Each arm of a drone is a 19.95 mm carbon tube whose inner end sits in an aluminium sleeve, slit along its underside. The sleeve's outer end must be closed on the tube so that the arm cannot rattle. Datum: the sleeve's outer end, on its axis.

- Sleeve: 24.95 mm outside, 20 mm bore, 2 mm slit, 115 mm long.
- The rotor lifts 35 N, 234 mm beyond the sleeve's end, and shakes at 63 Hz and more.
- The tube then presses on the sleeve's mouth with about 106 N.
- On one arm an antenna clip ends 19 mm inboard of the datum.
- A propeller turns above the arm, so keep bulk below.
- It must come off with a hand tool, outdoors.
- 240 a year.

Closing a slit sleeve calls for a ring that can be drawn in by a screw. I mill it from 6061-T6 flat bar: bore and profile in one setting, then drilling, tapping and slitting.

The ring has a 25 mm bore, a 29 mm outside and a width of 10 mm, which fits in the 19 mm beside the antenna clip. Its 2 mm wall is thin enough to follow the sleeve as it closes. The 2 mm slit lines up with the sleeve's, so both close together.

The lug hangs below, away from the propeller. It is 12 mm wide, and its M3 screw passes 18.5 mm under the axis. That leaves over 4 mm of metal between the screw hole and the bore. One half of the lug has a clearance hole and the other 5 mm of thread, so there is no nut to lose. The screw itself could still shake loose, so its thread gets medium-strength thread locker, which a hex key can still break. Radii of 3.5 mm join the lug to the ring.

The screw's head sets its depth. The lug's flat side ends 15.3 mm under the axis, where the radius begins, and the 5.7 mm button head reaches up to 15.65 mm, so it clears the radius by over 0.3 mm and seats flat. With the screw at 17 mm the lug would be 1.5 mm shorter, but the head would overlap the radius by 1.1 mm and tilt.

The part in build123d (millimetres):

```python
"""Sleeve collar.

The origin is the middle of the ring, on its axis, 9 mm inboard of the sleeve's outer end. X runs along the arm and Z points up.
"""

from build123d import *

UP = (0, 0, 1)
ON = (Align.CENTER, Align.CENTER, Align.MIN)
CUT = Mode.SUBTRACT
CLEAR = {2.5: 2.9, 3: 3.4, 4: 4.5}
SLEEVE_D = 25
SLEEVE_SLIT = 2
COLLAR_D = 29
COLLAR_W = 10
COLLAR_LUG = 12
COLLAR_SCREW_Z = -18.5  # low enough for the screw's head to clear the lug's radius


def facing(at, way=UP):
    """A place at that point with its z axis along way."""
    return Location(Plane(origin=at, z_dir=way))


def peg(at, way, d, length, mode=Mode.ADD):
    with Locations(facing(at, way)):
        Cylinder(d / 2, length, align=ON, mode=mode)


def collar_outline():
    with BuildSketch(Plane.YZ) as outline:
        Circle(COLLAR_D / 2)
        Rectangle(COLLAR_LUG, COLLAR_W / 2 - COLLAR_SCREW_Z, align=(Align.CENTER, Align.MAX))
        fillet([v for v in outline.vertices() if -COLLAR_D / 2 < v.Y < -COLLAR_D / 4], 3.5)
    return outline.sketch


with BuildPart() as collar:
    extrude(collar_outline(), COLLAR_W / 2, both=True)
    with BuildSketch(Plane.YZ):
        Circle(SLEEVE_D / 2)
        Rectangle(SLEEVE_SLIT, COLLAR_D, align=(Align.CENTER, Align.MAX))
    extrude(amount=COLLAR_W / 2, both=True, mode=CUT)
    with BuildSketch(Plane.XZ):
        with Locations((0, COLLAR_SCREW_Z)):
            Rectangle(2 * COLLAR_W, COLLAR_W, align=(Align.CENTER, Align.MAX))
            Circle(COLLAR_W / 2, mode=CUT)
    extrude(amount=COLLAR_LUG, both=True, mode=CUT)
    peg((0, 0, COLLAR_SCREW_Z), (0, 1, 0), CLEAR[3], COLLAR_D, CUT)
    peg((0, 0, COLLAR_SCREW_Z), (0, -1, 0), 3, COLLAR_D, CUT)

result = collar.part
```
